Laboratory staff take this part off by hand, often in wet gloves, to reach the rubber pipette adapter and the filter of a pipette controller. Measured down from the handle's lower shoulder, it screws on a right-hand 36 x 3 mm thread on a neck 9 mm long, and holds the adapter (17.5 mm across, 36 mm long, with a 21 mm flange at its top) up against a filter face at 0.5 mm, pressing it lightly. Pipettes up to 8 mm thick enter from below and pull down on the adapter with about 11 N when they are drawn out; the shoulder is 41 mm across and rises outward by 0.05 mm a mm, overfilled liquid and 121 °C steam may reach the part, and 50,000 are made a year.

It must screw on, centre a soft adapter and press it upward. PP stands the steam and gives enough to strip a shallow thread off a plain core: a ridge 0.85 mm high asks the 34.6 mm crest to grow by 1.7 mm, or 5%. That saves an unscrewing mould.

The cone is 37.5 mm long. Its 1.8 mm lip therefore stands 35.7 mm below the shoulder, where the free adapter would reach 36.5, so it squeezes the rubber by 0.8 mm. The lip's 13 mm opening clears the pipette and still holds the adapter by 2.25 mm a side.

Six fins leave a 17.9 mm circle round the adapter. Their upper ends slope at 30° to the axis and lead it to the centre as the cone goes on. Fins keep the wall near 2 mm where a solid sleeve would be thick. Twelve raised ribs near the rim give gloves a hold.

CAD program (build123d, mm):

```python
"""Nose cone, tip down; heights from its tip, so the handle's lower shoulder is at CONE_H."""

from build123d import *

DRAFT, DRAFT_ANGLE = 0.01, 0.6  # bores, sleeves and ribs: mm a mm, and degrees
SLOPE = 0.05  # draft of the handle's shoulder
PLAY = 0.1
ROOT_R = 0.4
RIBS, GRIP_W, GRIP_H, GRIP_FLARE = 12, 3.1, 0.6, 0.15  # ribs round the cone
THREAD_DEPTH, THREAD_PLAY, FLANK = 0.85, 0.15, 0.58  # flanks of 30 degrees
FEMALE_TURNS = 1.5
CONE_H, CONE_WALL, CONE_GRIP, TIP_R = 37.5, 2, 8.5, 1.2
CONE = [(11.7, 0), (14, 8), (17.6, 18), (19.9, 27.5), (20.3, 32), (20.5, CONE_H)]
LIP_T, LIP_BORE, FINS, FIN_T, FIN_H, FIN_LEAD = 1.8, 13, 6, 1.4, 26, 8  # hold the adapter, and lead it to the centre
NOSE_D = 36
NOSE_PITCH = 3
NOSE_L = 9
NOSE_START = 1.1
SHELL_H = 82
WAIST = [(20.5, 0), (20.5, 18), (20.9, 35), (21.7, 48), (23.2, 61), (25.2, 71), (28.2, SHELL_H)]
NECK_D = 42
ADAPTER_D = 17.5
CONE_TURN = 19


def flank(points, inset=0):
    """The solid about Z inside a smooth curve through (r, z)."""
    with BuildPart() as solid:
        with BuildSketch(Plane.XZ):
            with BuildLine():
                side = Spline([(r - inset, z) for r, z in points])
                Polyline(side @ 1, (0, points[-1][1]), (0, points[0][1]), side @ 0)
            make_face()
        revolve(axis=Axis.Z)
    return solid.part


def grip_rib(points, top, end, flare):
    """A raised rib on a flank: square at its top, where it is wider by flare a side, and round about its lower end."""
    half = GRIP_W / 2
    with BuildPart() as rib:
        with BuildSketch(Plane.XZ.offset(NOSE_D / 2)):
            with BuildLine():
                Polyline((-half, end), (-half - flare, top), (half + flare, top), (half, end))
                ThreePointArc((half, end), (0, end - half), (-half, end))
            make_face()
        extrude(amount=10)
        add(flank(points, -GRIP_H), mode=Mode.INTERSECT)
        crest = rib.faces().sort_by(Axis.Y)[0]
        fillet(crest.edges().sort_by(Axis.Z)[:-1], ROOT_R)
    return rib.part


def thread_ridge(d, pitch, start, turns, inside=False):
    """The ridge of a thread of major diameter d, rising from the height start at +Y."""
    way = -1 if inside else 1
    crest = d / 2 - (THREAD_DEPTH - THREAD_PLAY) * inside
    half, depth = (pitch / 2 - FLANK * (THREAD_DEPTH - THREAD_PLAY) - THREAD_PLAY) / 2, THREAD_DEPTH + 2 * PLAY
    with BuildPart() as ridge:
        with BuildLine():
            Helix(pitch, pitch * turns, crest, center=(0, 0, start))
        with BuildSketch(Plane.XZ):
            with Locations((crest, start)):
                Polygon((0, -half), (0, half), (-way * depth, half + FLANK * depth), (-way * depth, -half - FLANK * depth), align=None)
        sweep(is_frenet=True)
    return Rot(0, 0, 90) * ridge.part


thread, thread_z, lip, lead = NOSE_D / 2 + THREAD_PLAY, CONE_H - NOSE_L - 1, LIP_BORE / 2, 0.6
rim = [(r, CONE_H + SLOPE * (r - WAIST[0][0])) for r in (thread + lead, NECK_D)]  # lies on the handle's shoulder
with BuildPart() as fin:
    with BuildSketch(Plane.XY.offset(LIP_T)):
        with Locations((ADAPTER_D / 2 + 2 * PLAY, 0)):
            Rectangle(10, FIN_T, align=(Align.MIN, Align.CENTER))
    extrude(amount=FIN_H - LIP_T, taper=DRAFT_ANGLE)
    split(bisect_by=Plane((ADAPTER_D / 2, 0, FIN_H - FIN_LEAD), z_dir=(1, 0, -FLANK)))
    add(flank(CONE, CONE_WALL / 2), mode=Mode.INTERSECT)
with BuildPart() as cone:
    add(flank(CONE))
    fillet(cone.edges().sort_by(Axis.Z)[0], TIP_R)
    with PolarLocations(0, RIBS):
        add(grip_rib(CONE, CONE_H, CONE_H - CONE_GRIP, GRIP_FLARE))
    with BuildSketch(Plane.XZ) as room:
        with BuildLine():
            wall = Spline((CONE[0][0] - CONE_WALL + lead, LIP_T), *[(r - CONE_WALL, z) for r, z in CONE[1:3]], (thread - lead, thread_z))
            Polyline(wall @ 1, (thread, thread_z), (thread + 1.5 * DRAFT * NOSE_L, CONE_H - lead), *rim, (0, rim[1][1]), (0, 0), (lip + lead, 0), (lip, lead), (lip, LIP_T), wall @ 0)
        make_face()
        fillet(room.vertices().sort_by_distance(wall @ 0)[0], 2 * ROOT_R)
    revolve(axis=Axis.Z, mode=Mode.SUBTRACT)
    with PolarLocations(0, FINS):
        add(fin.part)
    add(thread_ridge(NOSE_D, NOSE_PITCH, CONE_H - NOSE_L + NOSE_START + NOSE_PITCH / 2 - PLAY, FEMALE_TURNS, inside=True), rotation=(0, 0, -CONE_TURN))

result = cone.part
```
